One base plate a year for a small indoor robot; x runs forward from midway between its axles. Below, M3 screws (2.9 mm tapping ones for the range sensor) hold motor brackets (x ±65, ±91; y ±52, ±70), sensor pillars (103; ±22, ±44) and a range sensor (151; ±15.5); above, deck pillars (-51, 30, 111; ±70), a battery tray (-41; ±22), heat sinks (32, 52; ±53), boards centred at (42, ±26), (-21, 53) and (-21, -51) on 68 x 38, 38 x 32 and 38 x 36 patterns, and a printed shell at (-8, ±80), (154, ±24), (-38, ±80), (-102.5, ±44), whose inside spans x -109 to 162, y ±87, front corners R53. Cables pass at (-10, 0) and (134, 0), a 20 mm strap at (-77, ±36.5), ties at (±36, 0); one bracket may bring 3.4 N m, and the heat sinks shed heat into the plate.

The plate must carry load and spread heat, so it is 2 mm aluminium rather than plastic. Every feature is a hole in one flat outline, which suits the laser and needs no bend. The outline is 269 x 172 mm and leaves 1 mm to the shell all round.

The bracket's 3.4 N m bends the plate across its width. Beside the battery, a 24 mm strap slot lies straight inboard of the rear bracket, too near for the whole rear half to share the load. Spread at 45° from the middle of the bracket's screws, 23 mm from the slot, the load takes in 66 mm of plate, from the rear edge to x -42, less the slot. 3400 / (42 x 2²/6) gives about 121 MPa, below the alloy's yield of about 160 MPa, but only by a quarter.

Boards and tray use 4.2 mm holes for clinched standoffs and nuts, so their screws go in from above with nothing to hold below. Shell and heat-sink holes are 4 mm, to take up the spread of the printed and soldered parts; other screw holes are 3.4 mm. Cable ways are 22 mm for grommets. Six slots let air in under the driver boards.

CAD program (FreeCAD, mm):

```python
"""Chassis plate."""

import FreeCAD as App
import Part
from FreeCAD import Vector

WHEELBASE = 156
AXLE_X = WHEELBASE / 2
SHELL_REAR, SHELL_FRONT, SHELL_HALF, NOSE_R = -112, 165, 90, 56
SKIRT_Z = 62
FOOT_H = 8
M3_CLEAR = 3.4
M3_WIDE = 4
FRONT_MOUNTS = [(x, s * y) for x, y in ((-8, 80), (154, 24)) for s in (1, -1)]
REAR_MOUNTS = [(x, s * y) for x, y in ((-38, 80), (-102.5, 44)) for s in (1, -1)]
MOTOR_Y = 80  # the gearbox's face
BRACKET_HOLES = [(x, z) for x in (-13, 13) for z in (-10, -28)]
CORNERS = {"front left": (1, 1), "front right": (1, -1), "rear left": (-1, 1), "rear right": (-1, -1)}
PLATE_T, PLATE_INSET, PLATE_Z = 2, 4, SKIRT_Z + FOOT_H
PLATE_TOP = PLATE_Z + PLATE_T
BRACKET_SCREWS = [(fore * AXLE_X + x, s * (MOTOR_Y + z)) for fore, s in CORNERS.values() for x, z in BRACKET_HOLES]
GROMMETS, GROMMET_D = [(-10, 0), (134, 0)], 22  # motors, sensors; their plugs pass through
TIE_X, TIE_W, TIE_T, BUNDLE = 36, 2.5, 1, (4, 3.5)
PLATE_VENTS, VENT_L, VENT_W = [(x, s * 26) for x in (32, 42, 52) for s in (1, -1)], 26, 5
BATTERY = (56, 70, 38)
BATTERY_X = -77
STRAP_W = 20
STRAP_T = 1.5
TRAY_SCREWS = [(-41, s * 22) for s in (1, -1)]
HANGER_L = 50
DECK_PILLARS = [(x, s * 70) for x in (-51, 30, 111) for s in (1, -1)]
CLINCH_D = 4.2
STANDOFF_L = 10
BOARD_Z = PLATE_Z + STANDOFF_L
BOARD_MARGIN = 4
DRIVER, DRIVER_AT = (76, 46), (42, 26)
POWER_BOARD, POWER_AT = (46, 40), (-21, 53)
CONVERTER = (46, 44)
CONVERTER_AT = (-21, -51)
SINK_BASE = 7
SINK_GAP = 0.5
SINK_Y = DRIVER[1] / 2 + SINK_GAP
SINK_FEET = [(s * 10, SINK_BASE / 2) for s in (1, -1)]
SENSOR_BOARD_X = 91
SENSOR_PILLARS = [(-12, y) for y in (-44, -22, 22, 44)]
RANGER_X = 156
HOLDER_SCREWS = [(RANGER_X - 5, s * 15.5) for s in (1, -1)]
SIDES = (1, -1)


def corner_holes(size):
    """The four mounting holes of a board."""
    return [(a * (size[0] / 2 - BOARD_MARGIN), b * (size[1] / 2 - BOARD_MARGIN)) for a in SIDES for b in SIDES]


def spots(place, points):
    """Where the points of a placed board lie in plan."""
    placed = [place.multVec(Vector(x, y, 0)) for x, y in points]
    return [(p.x, p.y) for p in placed]


def slot(length, width):
    """A slot along x through the plate's thickness, length taken between the centres of its ends."""
    a, r = length / 2, width / 2
    outline = Part.Wire([
        Part.LineSegment(Vector(-a, -r, 0), Vector(a, -r, 0)).toShape(),
        Part.Arc(Vector(a, -r, 0), Vector(a + r, 0, 0), Vector(a, r, 0)).toShape(),
        Part.LineSegment(Vector(a, r, 0), Vector(-a, r, 0)).toShape(),
        Part.Arc(Vector(-a, r, 0), Vector(-a - r, 0, 0), Vector(-a, -r, 0)).toShape(),
    ])
    return Part.Face(outline).extrude(Vector(0, 0, PLATE_T))


def upright_edges(shape, side):
    """The upright edges in front of (1) or behind (-1) the origin."""
    return [e for e in shape.Edges
            if abs(e.CenterOfMass.z - PLATE_T / 2) < 1e-6 and side * e.CenterOfMass.x > 0]


Z_AXIS = Vector(0, 0, 1)
DRIVER_PLACES = [App.Placement(Vector(DRIVER_AT[0], s * DRIVER_AT[1], BOARD_Z), App.Rotation(Z_AXIS, 90 - 90 * s)) for s in SIDES]
SINK_PLACES = [place * App.Placement(Vector(0, SINK_Y, PLATE_TOP - BOARD_Z), App.Rotation()) for place in DRIVER_PLACES]
POWER_PLACE = App.Placement(Vector(*POWER_AT, BOARD_Z), App.Rotation())
CONVERTER_PLACE = App.Placement(Vector(*CONVERTER_AT, BOARD_Z), App.Rotation())
SENSOR_PLACE = App.Placement(Vector(SENSOR_BOARD_X, 0, PLATE_Z - HANGER_L), App.Rotation(Vector(0, 1, 0), 180))
STANDOFFS = [spot for place, size in ((DRIVER_PLACES[0], DRIVER), (DRIVER_PLACES[1], DRIVER), (POWER_PLACE, POWER_BOARD), (CONVERTER_PLACE, CONVERTER))
             for spot in spots(place, corner_holes(size))]
HANGERS = spots(SENSOR_PLACE, SENSOR_PILLARS)
SINK_SCREWS = [spot for place in SINK_PLACES for spot in spots(place, SINK_FEET)]

plate = Part.makeBox(SHELL_FRONT - SHELL_REAR - 2 * PLATE_INSET, 2 * (SHELL_HALF - PLATE_INSET), PLATE_T,
                     Vector(SHELL_REAR + PLATE_INSET, PLATE_INSET - SHELL_HALF, 0))
plate = plate.makeFillet(NOSE_R - PLATE_INSET, upright_edges(plate, 1))
plate = plate.makeFillet(4, upright_edges(plate, -1))

cutters = []
for holes, d in ((BRACKET_SCREWS + DECK_PILLARS + HANGERS + HOLDER_SCREWS, M3_CLEAR), (FRONT_MOUNTS + REAR_MOUNTS + SINK_SCREWS, M3_WIDE),
                 (STANDOFFS + TRAY_SCREWS, CLINCH_D), (GROMMETS, GROMMET_D)):
    for x, y in holes:
        cutters.append(Part.makeCylinder(d / 2, PLATE_T, Vector(x, y, 0)))

vent = slot(VENT_L - VENT_W, VENT_W).rotated(Vector(0, 0, 0), Z_AXIS, 90)
for x, y in PLATE_VENTS:
    cutters.append(vent.translated(Vector(x, y, 0)))

strap_slot = slot(STRAP_W + 1, 2 * STRAP_T)
for s in SIDES:
    cutters.append(strap_slot.translated(Vector(BATTERY_X, s * (BATTERY[1] / 2 + STRAP_T), 0)))

tie_slot = slot(TIE_W + 0.5, 2 * TIE_T)
for a in SIDES:
    for b in SIDES:
        cutters.append(tie_slot.translated(Vector(a * TIE_X, b * (BUNDLE[0] / 2 + TIE_T), 0)))

result = plate.cut(cutters)
Part.show(result)
```
